The transformer of a robot's welding gun sits in an open cage: a top plate, a lower plate and two side cheeks. One more piece must close the cage's back and keep it square. Heights are measured down from the robot's tool face.

- Top plate: three M6 threads at height 22. Lower plate: three more at 147. Both rows lie at -46, 0 and 46 across.
- Both plates end flush, and the cheeks' lower parts reach 82 to each side.
- The transformer starts 2 mm inside that plane. Above the top plate, at heights 2 to 14, an adapter plate starts 0.5 mm inside it.
- An insulating disc ends at height 2; stay below 3.
- Sideways force: 1.7 kN, the 85 kg gun at 2 g.
- The gun is over its weight limit, so every 100 g counts.
- 400 a year.

The cheeks are stiff fore and aft but can lean sideways together. A plate across the back stops that by working in shear. Three M6 at about 9 kN in each row hold 3 x 9 x 0.15 = 4 kN by friction in a straight push, against 1.7. But the rows are 125 mm apart, so the force also twists each row by 1.7 x 62.5 = 106 N m. That puts 106 / 92 = 1.15 kN upright on each outer screw, besides 0.57 kN across: 1.28 kN together, against the 9 x 0.15 = 1.35 at which it slips. That is only 5% to spare, and a torque wrench can leave a screw 20% short of its 9 kN: it then slips at 1.08. So the zinc-plated class 8.8 screws, at 10 N m, must give way to black ones of class 12.9, tightened to 14 N m. At about 12.6 kN each of these holds 1.89 kN, and still 1.51 when it is 20% short.

I mill it from 18 mm 7075-T6 plate and anodise it. It is 164 mm wide, flush with the cheeks' lower parts, and runs from height 4 to 157. That keeps it off the insulating disc.

Weight decides the outer face. Four upright flutes, 12 mm deep, take out about 130 cm³, or 0.37 kg of 1.27. The ribs left between them line up with the screw columns, so each head bears on full thickness less its 5 mm counterbore. The flutes stop short of the top and bottom edges, which keeps a closed frame. The inner face stays flat because the transformer is only 2 mm away.

CAD program (OpenSCAD, mm):

```openscad
// End plate. x runs across and y is the height down from the tool face, so the plate is drawn upside down; z = 0 is the inner face, z = 18 the outer.

$fn = 96;
eps = 0.01;

DISC_T = 2;
ADAPTER_Z = -14;
TOP_Z = -30;
CRADLE_Z = -137;
FRAME_Z = -157;
CAGE_HALF = 72;
CHEEK_T = 10;
CAGE_LEVELS = [(TOP_Z + ADAPTER_Z) / 2, (CRADLE_Z + FRAME_Z) / 2];
END_SCREWS_Y = [-46, 0, 46];
END_PLATE_T = 18;
CORNER_R = 6;

SCREW_D = 6.6;
SINK_D = 11;
SINK_DEPTH = 5;

FLUTES = [[-67, 9], [-23, 13], [23, 13], [67, 9]];  // middle, half width
FLUTE_V = [14, 140];
FLUTE_DEPTH = 12;

module oblong(u0, u1, v0, v1, r) {
    translate([u0, v0])
        offset(r = r) offset(delta = -r)
            square([u1 - u0, v1 - v0]);
}

// A counterbored through hole, with its mouth at z = 0.
module screw_hole() {
    translate([0, 0, -END_PLATE_T - 1])
        cylinder(d = SCREW_D, h = END_PLATE_T + 1);
    translate([0, 0, -SINK_DEPTH])
        cylinder(d = SINK_D, h = SINK_DEPTH + eps);
}

module end_plate() {
    difference() {
        linear_extrude(END_PLATE_T)
            oblong(-CAGE_HALF - CHEEK_T, CAGE_HALF + CHEEK_T, DISC_T + 2, -FRAME_Z, CORNER_R);

        // flutes
        for (f = FLUTES)
            translate([0, 0, END_PLATE_T - FLUTE_DEPTH])
                linear_extrude(FLUTE_DEPTH + eps)
                    oblong(f[0] - f[1], f[0] + f[1], FLUTE_V[0], FLUTE_V[1], CORNER_R);

        // screw holes
        for (y = END_SCREWS_Y, z = CAGE_LEVELS)
            translate([y, -z, END_PLATE_T])
                screw_hole();
    }
}

end_plate();
```
